- Part of a welded wire grate. It fills the two bar rows next to the middle, 14 mm either side of it, and gives two latch hooks something to pull on.
- Datum: top of the grate's ring, on the grill's axis. The ring is 4 mm wire on a 157.5 mm radius. Three cross bars pass below the rows, at the middle and 102 mm either side.
- Hooks: 15 mm wide, opposite each other, pulling down 171 mm from the axis. Each has a curl of 3.1 mm inside radius.
- Pull: 80 N at rest and 130 N while the latch closes.
- Outside the ring lies the bowl's flange, 2 mm below the datum, from 163 mm radius outward. It may be leaned on.
- Food contact, heat, fat. 100,000 a year.

Separate lugs would need their own welds just where the hooks pull. Running both bars on past the ring and joining them makes one closed loop, 28 × 342 mm between wire centres, whose two ends are the lugs. The pull then goes into long bars welded at the ring and the cross bars.

The wire is 3 mm 304, which suits food and the hook's curl. If the lugs simply overhung the ring by 14 mm, 130 N on two legs would give 130 × 14 / 2 / 2.65 = 340 MPa, and soft 304 yields at about 205. So each leg dips about 2 mm, 164 mm from the axis, and stands on the flange. The lever shrinks to 7 mm and the stress to 170 MPa.

Bends have a 3 mm inside radius, one wire thickness, which leaves 19 mm straight for the 15 mm hook. The loop is bent from coil, and its ends are butt welded in a long side, 87 mm from its middle, clear of the welds to the cross bars and still far from the hooks.

The part in CadQuery (millimetres):

```python
"""Latch loop. Two bars in one; its ends are the lugs that the hooks pull on.

z = 0 is the centre line of the long bars, 1.455 mm above the top of the grate's ring.
"""

import math

import cadquery as cq

BAR_D = 3
BAR_PITCH = 14
LOOP_ROW = 1
WIRE_BEND = 4.5
LUG_X = 171
KINK_X, DIP_X, DIP = 159, 164, 2.25  # a lug's legs dip to stand on the bowl's flange, which takes the hook's pull


def loop_corners():
    y, leg = LOOP_ROW * BAR_PITCH, [(KINK_X, 0), (DIP_X, -DIP), (LUG_X, 0)]
    lug = [(x, -y, z) for x, z in leg] + [(x, y, z) for x, z in leg[::-1]]
    return lug + [(-x, -y, z) for x, y, z in lug]


def bend(before, corner, after):
    """Start, middle and end of the arc that rounds a corner."""
    u, v = (before - corner).normalized(), (after - corner).normalized()
    half = u.getAngle(v) / 2
    setback = WIRE_BEND / math.tan(half)
    middle = (u + v).normalized() * (WIRE_BEND / math.sin(half) - WIRE_BEND)
    return corner + u * setback, corner + middle, corner + v * setback


corners = [cq.Vector(*p) for p in loop_corners()]
bends = [bend(*p) for p in zip(corners[-1:] + corners[:-1], corners, corners[1:] + corners[:1])]

edges = []
for previous, current in zip(bends[-1:] + bends[:-1], bends):
    edges.append(cq.Edge.makeLine(previous[2], current[0]))
    edges.append(cq.Edge.makeThreePointArc(*current))
path = cq.Wire.assembleEdges(edges)

result = (
    cq.Workplane("YZ", origin=bends[-1][2].toTuple())
    .circle(BAR_D / 2)
    .sweep(path, transition="transformed")
)
```
